This block links the right hip arm of a load-carrying suit to the fork that holds the leg. Datum: the fork's upright spindle, at the block's underside.

- **Spindle:** 18 thick up to 26.5, then 14 up to 35.5, with a groove round it at 30.5. It turns 20° each way. A 5 pin on the fork, 17 ahead, stands 3 into the block and must meet stops.
- **Centring spring:** 9 thick, hooked on a fork pin 20 behind; it needs an anchor 44 further back.
- **Arm:** ends in a tenon 23.94 x 19.94 with 5 corners, 24 long, entering from behind at 100 back and 28.8 up. It slopes 32° down outward and has an M6 cross thread at half its length. The leg must come off here without tools.
- **Lead:** the hip sensor's 3 lead runs in a clip on the block's outer side, held by an M4 screw 62 back and 38 up.

Worst load: 560 N upright and 126 N m sideways. Mud. 20 a year.

The 126 N m decides the bore. It is 20 mm wide and 27 mm deep, for two composite bushes round the spindle. Their middles lie 14 mm apart, so each takes about 9 kN, or up to 45 MPa. A 4 mm cross pin through the spindle's groove keeps it in, above both bushes, where it isn't bent.

The block is milled from 7075-T6, 37 x 131 x 46 mm. The back has a 24 x 20 mm socket turned to the arm's 32°. A slanting 6.6 mm hole from a flat seat below lets a hand knob draw the tenon tight.

An arc-shaped notch in the underside forms the stops. Behind it a 12 mm deep pocket holds the spring, with four cross holes to rinse out mud. A screw-plugged hole in the front leads oil between the bushes. Side pockets save weight and leave an 11 mm web; their edges are tapped for covers.

CAD program (CadQuery, mm):

```python
"""Hip block right."""

import math
import cadquery as cq

LEG_X = 225  # plane of the leg
SWING_X = 135
SWING_Z = 1115
HIP_TURN = 20
TIGHT = 0.02  # off the hole of a pressed dowel, which is sold 0.01 over size
FLOAT = 0.1  # end play at each side of a joint
LEAD_IN = 0.4
REAMER_ROOM = 1  # drilled beyond a blind reamed hole
FLANGE = 1  # wall and flange of a composite bush, ISO 3547
PITCH = {2.5: 0.45, 3: 0.5, 4: 0.7, 5: 0.8, 6: 1, 8: 1.25}
CLEAR = {2.5: 2.9, 3: 3.4, 4: 4.5, 5: 5.5, 6: 6.6, 8: 9}
ARM_SLOPE = 32
ARM_L = (LEG_X - SWING_X) / math.cos(math.radians(ARM_SLOPE))
TENON = (24, 20, 5)
TENON_L = 24
KNOB_SEAT = 24
HIP_BLOCK_Z, HIP_BLOCK_W, HIP_BLOCK_H, HIP_BLOCK_FRONT, HIP_BLOCK_BACK = 1030, 37, 46, -31, 100
TENON_Z = SWING_Z - ARM_L * math.sin(math.radians(ARM_SLOPE)) - HIP_BLOCK_Z
SLIT_W, SIDE_SLIT, DRAIN_D, DRAIN_Y = 2.6, (-8, 6, 32), 4, (39, 48, 57, 66)  # side slit: y, foot, top
HIP_COVER = (35, 30)
HIP_COVER_AT = (28.5, 29)
SPINDLE_D = 18
SPINDLE_L = 27
OILER_Z = 11.5
SPINDLE_TIP_D, SPINDLE_TOP, KEEPER_D, KEEPER_AT = 14, 35.5, 4, (6, 30.5)  # a cross pin keeps it in, above both bushes
TURN_STOP_R, TURN_STOP_D = 17, 5
SPRING_PIN_Y = 20
SPRING_ANCHOR_Y = 64
SPRING_Z = 6
CLIP_AT = (62, 38)  # y, z on the block's outer side
X, Y, Z = cq.Vector(1, 0, 0), cq.Vector(0, 1, 0), cq.Vector(0, 0, 1)


def side(x):
    """Workplane (y, z) that extrudes outward."""
    return cq.Workplane("YZ", origin=(x, 0, 0))


def front(y):
    """Workplane (x, z) that extrudes forward."""
    return cq.Workplane("XZ", origin=(0, y, 0))


def pane(a0, a1, b0, b1, radius):
    sketch = cq.Sketch().rect(a1 - a0, b1 - b0).vertices().fillet(radius)
    return sketch.moved(cq.Location(cq.Vector((a0 + a1) / 2, (b0 + b1) / 2, 0)))


def stop_notch(radius, pin, turn, depth):
    """The room that a stop pin sweeps, turning both ways from the front; it meets the ends."""
    angle = math.radians(turn) - FLOAT / radius
    inner, outer = radius - pin / 2 - FLOAT, radius + pin / 2 + FLOAT
    x, y = math.sin(angle), -math.cos(angle)
    return (
        cq.Workplane()
        .moveTo(-inner * x, inner * y)
        .threePointArc((0, -inner), (inner * x, inner * y))
        .tangentArcPoint((outer * x, outer * y), relative=False)
        .threePointArc((0, -outer), (-outer * x, outer * y))
        .tangentArcPoint((-inner * x, inner * y), relative=False)
        .close()
        .extrude(depth)
    )


def holes(points, way, section):
    """Turned tools, from half a section: (radius, depth)."""
    tool = cq.Workplane("XZ").polyline(section).close().revolve(360, (0, 0, 0), (0, 1, 0)).val()
    return cq.Workplane().newObject([tool.moved(cq.Plane(p, normal=way).location) for p in points])


def ream(points, way, d, depth):
    """An H7 hole with a lead-in at its open end."""
    r = d / 2
    end = [(r, depth)]
    if d < 8:  # too small for the boring head: the pilot runs on
        end += [(round(d) / 2 - 0.1, depth), (round(d) / 2 - 0.1, depth + REAMER_ROOM)]
        depth += REAMER_ROOM + 0.3 * (round(d) - 0.2)
    return holes(points, way, [(0, 0), (r + LEAD_IN, 0), (r, LEAD_IN), *end, (0, depth)])


def tap(points, way, d, depth):
    """A blind thread, with the tap drill's hole running on under it."""
    pitch = PITCH[d]
    core, deep = (d - pitch) / 2, depth + 2.5 * pitch
    return holes(points, way, [(0, 0), (d / 2, 0), (d / 2, depth), (core, depth), (core, deep), (0, deep)])


def cover_screws(size, at=(0, 0), margin=3):
    return [(at[0] + s * (size[0] / 2 - margin), at[1] + t * (size[1] / 2 - margin)) for s in (-1, 1) for t in (-1, 1)]


def make_hip_block_left():
    half, slit = HIP_BLOCK_W / 2, SLIT_W / 2
    socket = front(HIP_BLOCK_BACK).center(0, TENON_Z).transformed(rotate=(0, 0, -ARM_SLOPE))
    block = (
        cq.Workplane()
        .placeSketch(pane(-half, half, HIP_BLOCK_FRONT, HIP_BLOCK_BACK, 2))
        .extrude(HIP_BLOCK_H)
    )
    # the sloping brow
    brow = [(HIP_BLOCK_FRONT, 18), (0, HIP_BLOCK_H), (HIP_BLOCK_FRONT, HIP_BLOCK_H)]
    block = block.cut(side(-half).polyline(brow).close().extrude(HIP_BLOCK_W))
    block = block.cut(
        front(HIP_BLOCK_FRONT + 11).placeSketch(pane(-slit, slit, 18.5, HIP_BLOCK_H, slit - 0.01)).extrude(12)
    )
    block = block.cut(
        cq.Workplane()
        .placeSketch(pane(-11.5, 11.5, SPRING_PIN_Y - 6.5, SPRING_ANCHOR_Y + 6, 3.2))
        .extrude(2 * SPRING_Z)
    )
    block = block.cut(stop_notch(TURN_STOP_R, TURN_STOP_D, HIP_TURN, 4.5))
    for s in (-1, 1):
        block = block.cut(side(s * half).placeSketch(pane(16, 41, 18, HIP_BLOCK_H - 6, 5.5)).extrude(-s * 13))
        block = block.cut(
            side(s * half)
            .placeSketch(pane(SIDE_SLIT[0] - slit, SIDE_SLIT[0] + slit, *SIDE_SLIT[1:], slit - 0.01))
            .extrude(-s * 2)
        )
        block = block.cut(tap([(s * half, y, z) for y, z in cover_screws(HIP_COVER, HIP_COVER_AT)], X * -s, 2.5, 5))
    # mud is rinsed off the spring through these
    block = block.cut(
        side(-half).pushPoints([(y, SPRING_Z) for y in DRAIN_Y]).circle(DRAIN_D / 2).extrude(HIP_BLOCK_W)
    )
    # for the arm's tenon
    block = block.cut(
        socket.placeSketch(cq.Sketch().rect(*TENON[:2]).vertices().fillet(TENON[2])).extrude(TENON_L + 0.5)
    )
    # the knob's seat
    block = block.cut(socket.moveTo(0, -1.5 * KNOB_SEAT).rect(HIP_BLOCK_W, KNOB_SEAT).extrude(TENON_L + 0.5))
    block = block.cut(
        socket.transformed(rotate=(90, 0, 0), offset=(0, 0, TENON_L / 2)).circle(CLEAR[6] / 2).extrude(KNOB_SEAT)
    )
    block = block.cut(ream([(0, 0, 0)], Z, SPINDLE_D + 2 * FLANGE, SPINDLE_L))
    block = block.cut(cq.Workplane().circle((SPINDLE_TIP_D + 0.5) / 2).extrude(SPINDLE_TOP + 0.5))
    block = block.cut(side(-half).moveTo(*KEEPER_AT).circle((KEEPER_D - TIGHT) / 2).extrude(HIP_BLOCK_W))
    block = block.cut(tap([(0, HIP_BLOCK_FRONT, OILER_Z)], Y, 3, 7))
    # oil hole between the bushes, shut by a screw
    block = block.cut(front(0).moveTo(0, OILER_Z).circle((3 - PITCH[3]) / 2).extrude(-HIP_BLOCK_FRONT))
    block = block.cut(ream([(0, SPRING_ANCHOR_Y, 2 * SPRING_Z)], Z, 4 - TIGHT, 9))
    return block.cut(tap([(half, *CLIP_AT)], -X, 4, 8))


result = make_hip_block_left().mirror("YZ")
```
